- Holds two inductive switches that tell a lift's controller when the carriage is near the top or bottom of its travel.
- Datum: the machined base plate's top face, and the line through two M6 threads in it, 32 mm apart.
- Switches: M12x1, 50 mm long, 28 g, each held by two thin nuts 17 mm across flats. Their axes are horizontal, at right angles to the thread line and midway between the threads, 45 and 175 mm above the base.
- Each must be adjustable by 4 mm up and down.
- They face a steel vane that passes 53 mm from the thread line. The sensing gap is 2 mm.
- The carriage comes down to 206 mm above the base.
- Vibration from a belt drive nearby.
- 150 a year.

One folded angle carries both switches, so their spacing doesn't depend on two separate mountings. It is 3 mm S235, 50 mm wide, with a 45 mm foot and a 192 mm upright. The top stays 14 mm under the carriage at its lowest.

The upright's outer face stands 30 mm from the screw line. Each switch then reaches 21 mm beyond it to leave the 2 mm gap, and enough thread remains on both sides for the nuts.

The switches sit in upright slots 12.5 mm wide, with 8 mm between end centres. That gives the 4 mm of setting each way without loosening the foot. The foot has two 6.6 mm holes.

The blank is laser cut with its slots, folded once over a 3 mm inside radius, and zinc plated.

CAD program (CadQuery, mm):

```python
"""Switch bracket. z = 0 is the base plate's top face and x = 0 the upright's outer face; the thread line lies at x = 30."""

import cadquery as cq

SWITCH_HEIGHTS = (45, 175)
BRACKET_T = 3
BRACKET_H = 192
BRACKET_FOOT = 45
BRACKET_W = 50
BRACKET_SCREWS = [(30, -16), (30, 16)]
SWITCH_SET = 8
SWITCH_HOLE = 12.5
CLEAR = {3: 3.4, 4: 4.5, 5: 5.5, 6: 6.6, 8: 9, 10: 11, 12: 13.5, 16: 18.5}


def angle_bracket(height):
    t = BRACKET_T
    return (
        cq.Workplane("XZ")
        .polyline([(0, 0), (BRACKET_FOOT, 0), (BRACKET_FOOT, t), (t, t), (t, height), (0, height)])
        .close()
        .extrude(BRACKET_W / 2, both=True)
        .edges(cq.selectors.NearestToPointSelector((t, 0, t)))
        .fillet(t)
        .edges(cq.selectors.NearestToPointSelector((0, 0, 0)))
        .fillet(2 * t)
        .copyWorkplane(cq.Workplane("XY"))
        .pushPoints(BRACKET_SCREWS)
        .circle(CLEAR[6] / 2)
        .cutBlind(t)
    )


bracket = (
    angle_bracket(BRACKET_H)
    .copyWorkplane(cq.Workplane("YZ"))
    .pushPoints([(0, z) for z in SWITCH_HEIGHTS])
    .slot2D(SWITCH_SET + SWITCH_HOLE, SWITCH_HOLE, 90)
    .cutBlind(BRACKET_T)
)

result = bracket
```
